Lower end of a scissor lift's inner arm. Datum: the arm's centre pivot; x along the arm, z square to it, upward when folded.

- Foot pin: 10 mm, at x -317.5, between blocks 126.3 mm apart. Bushes 12 mm outside, flanges 1 mm.
- Blade: 18 mm thick, ends at x -170, top edge at z 20 up to x -124, where it steps up to z 30; a lip above z 27 reaches back from there to x -138. M6 clearance holes at (-149, 12) and (-147, -3). Two 6 mm dowels at (-132, 0) and (-163, 2) stand 11 mm out of each face.
- The other arm, 60 mm deep, crosses above at 26.5 degrees when folded.
- Folded, this arm lies at 13.2 degrees. A drive cover then stands beneath it, 54 to 125 mm behind the pin, its top 34 mm above the pin's axis, sloping down to 26 mm over the 17 mm nearest the pin.
- A beam 90 mm wide begins 16 mm behind the pin, its top 16 mm below the pin's axis. It lies on a crossbar that runs beneath the foot's full width, from 11 mm ahead of the pin to 48 mm behind it, its top 23 mm below that axis.

Loads: 1.75 kN thrust at the pin when folded; at the blade's joint 26 N m in the arm's plane and 87 N m sideways. Damp. 60 a year.

Sideways load asks for a wide stance at the pin, while the blade is thin. The foot makes that change in one block, milled from 6061.

It is 124 mm wide and ends in two ears, 14 mm thick. Each takes half the thrust, 875 N, and the 87 N m sideways puts about 790 N more on one of them, as the bushes' middles are 110 mm apart: 1.67 kN on a 10 x 14 mm bush, or 12 MPa.

The blade enters an 18.06 mm slot that closes above it at z 20.3. The slot's walls hold it sideways. In the arm's plane the dowels, 31 mm apart, carry 26 N m with about 840 N each. They also take the thrust, 875 N each, because the blade stops short of the slot's end. The two forces are nearly square to each other and make about 1.2 kN; spread over two 11 mm webs that is 9 MPa. Pockets from both sides thin the foot to 40 mm there, so the 40 mm dowels end flush and the two M6 screws stay short.

The slot's roof stands 0.3 mm clear of the blade's top edge, so the dowels alone set the blade's height. With no gap there, an error of 0.1 mm in either could keep the dowels out of their holes.

The side view follows the neighbours. The underside arches up to z 21 and clears the drive cover. The top falls from z 30 at x -148 to z 1 at x -105, because the crossing arm's underside is only at z 19 there when folded.

The part in FreeCAD (millimetres):

```python
"""Arm foot."""

import math

import FreeCAD as App
import Part
from FreeCAD import Vector

LEFT = Vector(0, 1, 0)
RIGHT = Vector(0, -1, 0)
SIDES = (1, -1)
CLEAR = {3: 3.4, 4: 4.5, 5: 5.5, 6: 6.6, 10: 10.5}
LEAD_IN = 0.5
ARM = 317.5
ARM_HALF = 30
TIP_R = 16
PRONG = 14
BLADE_HALF = 9
FOOT_HALF, FOOT_WEB, FOOT_SLOT_FLOOR, FOOT_NOTCH = 62, 20, 20.3, -298  # the slot ends 0.3 mm above the blade's top edge, so that only the dowels set its height
FOOT_SIDE = [(-148, ARM_HALF, 6), (-105, 1, 4), (-142, -21, 4), (-177, -12, 4), (-179, 9, 9), (-238, 22, 20), (-283, 9, 9), (-287, -29, 3)]
FOOT_WINDOW = [(-122, 0, 6.5), (-148, 21, 6.5), (-170, 10, 6.5), (-170, -7, 6.5), (-140, -14, 6.5)]
FOOT_SCREWS = [(-149, 12), (-147, -3)]
FOOT_DOWELS = [(-132, 0), (-163, 2)]
DOWEL_FREE = 6.05


def mirrored(half):
    """An outline that is symmetric about its first axis."""
    return [*half, *[(u, -v, *r) for u, v, *r in reversed(half)]]


def rounded(points):
    """A polygon face in XY; a third number rounds that corner."""
    corners = []
    for i, (u, v, *r) in enumerate(points):
        p = Vector(u, v, 0)
        if not r:
            corners.append([p])
            continue
        a = (Vector(*points[i - 1][:2], 0) - p).normalize()
        b = (Vector(*points[(i + 1) % len(points)][:2], 0) - p).normalize()
        half = a.getAngle(b) / 2
        reach = r[0] / math.tan(half)
        middle = p + (a + b).normalize() * (r[0] / math.sin(half) - r[0])
        corners.append([p + a * reach, middle, p + b * reach])
    edges = []
    for i, corner in enumerate(corners):
        edges.append(Part.LineSegment(corners[i - 1][-1], corner[0]).toShape())
        if len(corner) == 3:
            edges.append(Part.Arc(*corner).toShape())
    return Part.Face(Part.Wire(edges))


def flat(points, z0, z1):
    """An outline in x and y, from z0 to z1."""
    return rounded(points).translated(Vector(0, 0, z0)).extrude(Vector(0, 0, z1 - z0))


def upright(points, y0, y1):
    """An outline in x and z, from y0 to y1."""
    face = rounded(points).rotated(Vector(0, 0, 0), Vector(1, 0, 0), 90)
    return face.translated(Vector(0, y0, 0)).extrude(Vector(0, y1 - y0, 0))


def block(xs, ys, zs):
    return Part.makeBox(xs[1] - xs[0], ys[1] - ys[0], zs[1] - zs[0], Vector(xs[0], ys[0], zs[0]))


def across(half):
    return -half, half


def drill(shape, spots, way, d, depth, lead=0):
    """Holes from the spots into a face that looks along way."""
    for p in spots:
        shape = shape.cut(Part.makeCylinder(d / 2, depth, Vector(*p), -way))
        if lead:
            shape = shape.cut(Part.makeCone(d / 2 + lead, d / 2, lead, Vector(*p), -way))
    return shape


def pivot_bore(shape, x, z, d, outer):
    """A reamed hole along y, with a lead-in at each outer mouth."""
    for s in SIDES:
        shape = drill(shape, [(x, s * outer, z)], Vector(0, s, 0), d, outer, LEAD_IN)
    return shape


REACH = ARM + TIP_R + 1

ear = [(-ARM + 10, -TIP_R, 12), (-ARM - TIP_R, -TIP_R, TIP_R - 0.5), (-ARM - TIP_R, TIP_R, TIP_R - 0.5), (-286, ARM_HALF, 30)]
foot = upright([*FOOT_SIDE, *ear], -FOOT_HALF, FOOT_HALF)
foot = foot.cut(flat(mirrored([(FOOT_NOTCH, FOOT_HALF - PRONG, 8.5), (-REACH, FOOT_HALF - PRONG)]), -ARM_HALF, ARM_HALF))
foot = foot.cut(block((-REACH, -260), across(FOOT_HALF - PRONG), (-ARM_HALF, 9)))
foot = foot.cut(flat(mirrored([(-186, BLADE_HALF + 0.03, 6.5), (0, BLADE_HALF + 0.03)]), FOOT_SLOT_FLOOR - 2 * ARM_HALF, FOOT_SLOT_FLOOR))
for s in SIDES:
    foot = foot.cut(upright(FOOT_WINDOW, s * FOOT_WEB, s * (FOOT_WEB + FOOT_HALF)))
foot = foot.removeSplitter()
foot = drill(foot, [(x, FOOT_WEB, z) for x, z in FOOT_SCREWS], LEFT, CLEAR[6], FOOT_WEB)
foot = drill(foot, [(x, -FOOT_WEB, z) for x, z in FOOT_SCREWS], RIGHT, 6, FOOT_WEB)
for x, z in FOOT_DOWELS:
    foot = pivot_bore(foot, x, z, DOWEL_FREE, FOOT_WEB)
foot = pivot_bore(foot, -ARM, 0, 12, FOOT_HALF)

result = foot.removeSplitter()
Part.show(result)
```
